This part joins a robot's shoulder roll drive to its pitch drive, so that their axes cross at right angles. Take the crossing as datum, X along the roll axis toward the roll drive, Z outward along the pitch axis.

The roll drive's output face is at X 50: a 16 mm pilot 2 mm high, four M4 threads on a 30 mm circle, and a 4 mm dowel on a 27 mm circle, midway between two threads. It lies inside a 50 mm hole in a plate whose near face is at X 46.65. Six M3 screws hold the roll drive to that plate; their heads stand on the near face, on a 61 mm circle, and reach to X 43.65.

The pitch drive is 67.86 mm across and reaches from Z -14 to 43. It slides in from outside. Round it are M4 threads at Z 23 (60, 120, 240 and 300 degrees from X), M3 threads at Z -8.5 (60 and 300 degrees), and a 6 mm pin at Z 23, 180 degrees, standing 3.2 mm proud. A 4.5 mm lead must get from the roll output's centre to the pitch drive's rear.

Both drives peak at 25.5 N m. 4,000 a year.

A ring with a foot has the same section all along, so at 4,000 a year I extrude it in 6061, saw it to 49 mm, and bore, drill and anodise it.

The bore is 68 mm, 0.14 over the drive, and the wall 3.5 mm, enough to countersink the screws. A notch, open at the outer end, takes the pin and sets the drive's depth and angle. If the pin alone held the peak torque, it would press with 25.5 / 0.0357 = 0.71 kN.

Under the drive the foot has a channel 32 mm wide, with its floor at X 39.5. The M4 heads lie there with 2 mm to spare, and the lead has 5.5 mm. Four 8 mm holes in the opposite wall let those screws and their driver in before the drive is fitted.

The plate's hole is round, so the foot is milled back to a 39 mm boss, 7.5 mm high, which enters it. The rest of the foot stays 4 mm clear of the plate, and 1.15 mm clear of the screw heads on it.

The part in FreeCAD (millimetres):

```python
"""Shoulder sleeve. z runs outward along the pitch axis, and the two axes cross at z = 50."""

import math
import FreeCAD as App
import Part
from FreeCAD import Vector

ROLL_X = 50  # z of the roll axis
SLIP = 0.04
CLEAR = {3: 3.4, 4: 4.5}
SUNK_HEAD = {3: 6.72, 4: 8.96}
RADIAL_Z, RADIAL_ANGLES = 5.5, (60, 180, 300)
LOCK_Z = 37
LOCK_ANGLES = (60, 120, 240, 300)
KEY_W = 6
PIN_PCD, PIN_D = 27, 4  # the roll output's dowel: its circle and its diameter
OUTPUT_PCD = 30
OUTPUT_PILOT = 16


def circle_of(diameter, angles):
    return [(diameter / 2 * math.cos(math.radians(a)), diameter / 2 * math.sin(math.radians(a))) for a in angles]


OUTPUT_HOLES = circle_of(OUTPUT_PCD, range(45, 360, 90))
DRIVE_PINS = circle_of(PIN_PCD, range(0, 360, 90))
DOWEL = DRIVE_PINS[2]
BORE, OD, Z0, Z1, SEAT, FOOT, REAR = 68, 75, 30, 79, 39.5, 50, 36
FOOT_W, FOOT_BASE, CHANNEL_W, ACCESS_D = 40, 3, 32, 8
FAR = 500


def pins(d, z0, z1, on, spots=((0, 0),)):
    """Round pins from z0 to z1."""
    return [Part.makeCylinder(d / 2, z1 - z0, Vector(x, y, z0)).transformed(on.toMatrix()) for x, y in spots]


def countersink(d, head, on):
    """90 degree countersink under the plane."""
    depth = (head - d) / 2
    return Part.makeCone(d / 2, head / 2, depth, Vector(0, 0, -depth)).transformed(on.toMatrix())


def radial(angle, radius, z):
    """The plane that touches a drum there."""
    turn = App.Placement(Vector(0, 0, 0), App.Rotation(Vector(0, 0, 1), angle))
    return turn * App.Placement(Vector(radius, 0, z), App.Rotation(Vector(0, 1, 0), 90))


def sleeve_body(plate):
    """A ring, a foot that ends at x = plate, and a channel for the screw heads and the cable."""
    height = Z1 - Z0
    body = Part.makeCylinder(OD / 2, height, Vector(0, 0, Z0))
    body = body.fuse(Part.makeBox(plate - BORE / 4, FOOT_W, height, Vector(BORE / 4, -FOOT_W / 2, Z0)))
    body = body.cut(Part.makeCylinder(BORE / 2, height, Vector(0, 0, Z0)))
    channel = Part.makeBox(SEAT, CHANNEL_W, height, Vector(0, -CHANNEL_W / 2, Z0))
    corners = [e for e in channel.Edges if abs(e.CenterOfMass.x - SEAT) < 1e-6 and abs(e.CenterOfMass.z - (Z0 + Z1) / 2) < 1e-6]
    return body.cut(channel.makeFillet(1.5, corners)).removeSplitter()


# The face that is screwed to the roll drive; its X points outward along the sleeve.
foot = App.Placement(Vector(FOOT, 0, ROLL_X), App.Rotation(Vector(0, 0, 1), Vector(0, -1, 0), Vector(1, 0, 0), "ZXY"))
boss = FOOT - SEAT - FOOT_BASE

piece = sleeve_body(FOOT - boss)
piece = piece.fuse(pins(FOOT_W - 1, -boss, 0, foot)[0]).removeSplitter()  # the round boss enters the plate's hole

holes = pins(OUTPUT_PILOT, SEAT - FOOT, 0, foot)
holes += pins(CLEAR[4], SEAT - FOOT, 0, foot, OUTPUT_HOLES)
holes += pins(PIN_D + SLIP / 2, SEAT - FOOT, 0, foot, [DOWEL])
holes += pins(ACCESS_D, -FOOT - OD, -FOOT, foot, OUTPUT_HOLES)  # for the screws and their driver
for hole in holes:
    piece = piece.cut(hole)

# Two screws go through the drive into its rear cover, four into its housing.
for screw, z, angles in [(3, REAR + RADIAL_Z, RADIAL_ANGLES[::2]), (4, REAR + LOCK_Z, LOCK_ANGLES)]:
    for angle in angles:
        on = radial(angle, OD / 2, z)
        piece = piece.cut(pins(CLEAR[screw], -6, 1, on)[0])
        piece = piece.cut(countersink(CLEAR[screw], SUNK_HEAD[screw] + 0.4, on))

# the drive's key stops in this notch
r, z = (KEY_W + SLIP) / 2, REAR + LOCK_Z
a, b = Vector(-FAR, -r, z), Vector(-FAR, r, z)
c, d = Vector(-FAR, r, FAR), Vector(-FAR, -r, FAR)
notch = Part.Wire([
    Part.Arc(a, Vector(-FAR, 0, z - r), b).toShape(),
    Part.LineSegment(b, c).toShape(),
    Part.LineSegment(c, d).toShape(),
    Part.LineSegment(d, a).toShape(),
])
piece = piece.cut(Part.Face(notch).extrude(Vector(FAR, 0, 0)))

result = piece.removeSplitter()
Part.show(result)
```
